- Half of one hinge leaf on a folding ladder; 100,000 a year. A mirrored half lies against its flat face (z = 0).
- Datum: pivot axis, 12 mm. x points toward the ladder's other half, y up the stile.
- Tube to hold: 43 mm outside, axis at x = -36 in the plane z = 0, ending at y = -81. Rivets of 6 mm cross it along z at y = -93 and -123, and a 10 mm peg at y = -150.
- A collar of 48.3 mm bore surrounds the tube from y = -136 to -164.
- The other leaf's plates start at z = 2.7.
- Lock bolt, 10 mm, on the other leaf. Folded, it sits at (7.5, -30.1) and swings out 19° about (49, -16) to (14.3, -42.8). These points turn with that leaf. It must lock at 0, 32 and 180°, and turn no further.
- Moment on the leaf: 280 Nm, 470 Nm at proof. Outdoors.

One pressing has to clasp a round tube and end in a flat locking disc. I blank it from 2.5 mm S355, draw a half-round trough for the tube, pierce the holes after forming and zinc plate it.

The bolt locks 31 mm from the pivot, so 280 Nm puts 9 kN on the pair, or 4.5 kN on this half: 4,500 / (10 × 2.5) = 180 MPa. At proof load it is about 303 MPa, still under 355.

Three 10.5 mm notches lie at 0, 32 and 180°. Their sides follow the bolt's own arc, so load doesn't push it out. The rim between them has a 39 mm radius. The released bolt's inner edge is at 40.2 mm and clears it, but hits the 42 mm head at either end of the rim, which stops the hinge.

The trough's domed end closes over the tube's end. Below it a 36 mm wide tongue runs on through the collar, which hoops both halves together. The shell thus holds 82 mm of tube, with two rivets and the peg.

CAD program (CadQuery, mm):

```python
"""Inner shell right."""

from math import asin, atan2, cos, degrees, hypot, radians, sin, sqrt
import cadquery as cq

PITCH = 300
APEX = 32
PIVOT_UP, PIVOT_IN = PITCH // 2, 36  # from the top rung's middle; opened straight, the step across the hinge is one pitch
TUBE_SIZE, TOP_UNDER = (64, 60, 56, 52, 48, 44), 1  # the top tube is this much under its size, to run in a thicker tube
COLLAR_H = 28
PIN_HOLE = 10.2
PLATE, HEAD_R, LEAF_W, CORNER_DOWN, SHANK_DOWN, DRAW_R = 2.5, 42, 60, 22, 81, 2.5
RIVET_D, RIVETS_DOWN = 6, (93, 123)
TONGUE_W, TONGUE_R = 36, 2  # each shell runs on through the top collar
PIVOT_D = 12
DISC_R = 39
BOLT_R = 31
BOLT_ANGLE = 14
BOLT_D = 10
HOLE_PLAY = 0.2
NOTCH_PLAY = 0.5
LEVER_AT, LEVER_SWING = cq.Vector(-49, -16), 19
TUBE_D = (*TUBE_SIZE[:-1], TUBE_SIZE[-1] - TOP_UNDER)
SHANK_END, TONGUE_END = PIVOT_UP - COLLAR_H / 2 - 0.5, PIVOT_UP + COLLAR_H / 2 - 0.5
SHANK_HOLES = [(down, RIVET_D + HOLE_PLAY) for down in RIVETS_DOWN] + [(PIVOT_UP, PIN_HOLE)]  # below the pivot: two rivets and the peg


def turn(v, angle):
    """The vector turned about Z."""
    c, s = cos(radians(angle)), sin(radians(angle))
    return cq.Vector(v.x * c - v.y * s, v.x * s + v.y * c)


BOLT_AT = turn(cq.Vector(0, -BOLT_R), -BOLT_ANGLE)
BOLT_OUT = LEVER_AT + turn(BOLT_AT - LEVER_AT, -LEVER_SWING)


def plan():
    """A workplane just under the shell, for all that is cut in plan."""
    return cq.Workplane("XY", origin=(0, 0, -1))


def half_section():
    """Half the sheet's section: the trough round the tube, the draw radius and the flat."""
    reach = 170
    tube_r, draw_r = TUBE_D[-1] / 2, DRAW_R + PLATE
    flat = sqrt((tube_r + draw_r) ** 2 - draw_r**2)  # where the flat begins
    ux, uy = flat / (tube_r + draw_r), draw_r / (tube_r + draw_r)
    outer_r = tube_r + PLATE
    return (
        cq.Workplane("XZ")
        .moveTo(0, tube_r)
        .radiusArc((ux * tube_r, uy * tube_r), tube_r)
        .radiusArc((flat, 0), -draw_r)
        .lineTo(reach, 0)
        .lineTo(reach, PLATE)
        .lineTo(flat, PLATE)
        .radiusArc((ux * outer_r, uy * outer_r), DRAW_R)
        .radiusArc((0, outer_r), -outer_r)
        .close()
    )


def shell_form():
    """The pressed sheet before trimming: a flat, and a trough round the tube with a domed end."""
    dome = half_section().revolve(180, (0, 0, 0), (0, 1, 0))
    run = half_section().extrude(TONGUE_END - SHANK_DOWN + 30)
    return dome.union(run.union(run.mirror("YZ"))).translate((-PIVOT_IN, -SHANK_DOWN, 0))


def bolt_track(play):
    """The way of the lock bolt as the lever swings, in the other leaf's own frame: x is reversed from the datum, and the notches mirror it back."""
    arm = BOLT_AT - LEVER_AT
    unit = arm.normalized()
    r = (BOLT_D + play) / 2
    far, near = unit * (arm.Length + r), unit * (arm.Length - r)
    start = LEVER_AT + far
    return (
        plan()
        .moveTo(start.x, start.y)
        .threePointArc(BOLT_AT + turn(unit, 90) * r, LEVER_AT + near)
        .threePointArc(LEVER_AT + turn(near, -LEVER_SWING / 2), LEVER_AT + turn(near, -LEVER_SWING))
        .threePointArc(BOLT_OUT + turn(unit, -LEVER_SWING - 90) * r, LEVER_AT + turn(far, -LEVER_SWING))
        .threePointArc(LEVER_AT + turn(far, -LEVER_SWING / 2), start)
        .close()
        .extrude(TUBE_D[-1])
    )


def tangent(point, side):
    """Where a line from the point touches the hinge's head."""
    return turn(cq.Vector(*point).normalized() * HEAD_R, side * (90 - degrees(asin(HEAD_R / hypot(*point)))))


def shell_outline():
    back, front, end = -PIVOT_IN - LEAF_W / 2, -PIVOT_IN + LEAF_W / 2, -SHANK_END
    corner = (back, -CORNER_DOWN)
    neck = (front, -sqrt(HEAD_R**2 - front**2))
    touch = tangent(corner, -1)
    left, right = -PIVOT_IN - TONGUE_W / 2, -PIVOT_IN + TONGUE_W / 2
    outline = (
        plan()
        .moveTo(touch.x, touch.y)
        .lineTo(*corner)
        .lineTo(back, end)
        .lineTo(left, end)  # tongue
        .lineTo(left, -TONGUE_END)
        .lineTo(right, -TONGUE_END)
        .lineTo(right, end)
        .lineTo(front, end)
        .lineTo(*neck)
        .threePointArc((HEAD_R, 0), (touch.x, touch.y))
        .close()
        .extrude(TUBE_D[-1])
    )
    outline = outline.edges("|Z").edges(cq.selectors.NearestToPointSelector((*corner, 0))).fillet(12)
    outline = outline.edges("|Z").edges(cq.selectors.NearestToPointSelector((*neck, 0))).fillet(8)
    outline = (
        outline.edges("|Z")
        .edges(cq.selectors.BoxSelector((back + 1, -TONGUE_END - 1, -TUBE_D[-1]), (front - 1, end + 1, TUBE_D[-1])))
        .fillet(TONGUE_R)
    )

    # notches for folded, A-frame and straight; the bolt rides on the lower rim between them, whose ends stop the hinge
    rim = (
        plan()
        .moveTo(DISC_R, 0)
        .lineTo(2 * HEAD_R, 0)
        .threePointArc((0, 2 * HEAD_R), (-2 * HEAD_R, 0))
        .lineTo(-DISC_R, 0)
        .threePointArc((0, DISC_R), (DISC_R, 0))
        .close()
        .extrude(TUBE_D[-1])
        .rotate((0, 0, 0), (0, 0, 1), degrees(atan2(BOLT_OUT.y, -BOLT_OUT.x)))
    )
    outline = outline.cut(rim)
    notch = bolt_track(NOTCH_PLAY).mirror("YZ")
    for angle in (0, APEX, 180):
        outline = outline.cut(notch.rotate((0, 0, 0), (0, 0, 1), angle))
    return outline


def make_shell():
    shell = shell_form().intersect(shell_outline())
    shell = shell.cut(plan().circle((PIVOT_D + HOLE_PLAY) / 2).extrude(TUBE_D[-1]))
    for down, d in SHANK_HOLES:
        shell = shell.cut(plan().center(-PIVOT_IN, -down).circle(d / 2).extrude(TUBE_D[-1]))
    return shell


result = make_shell()
```
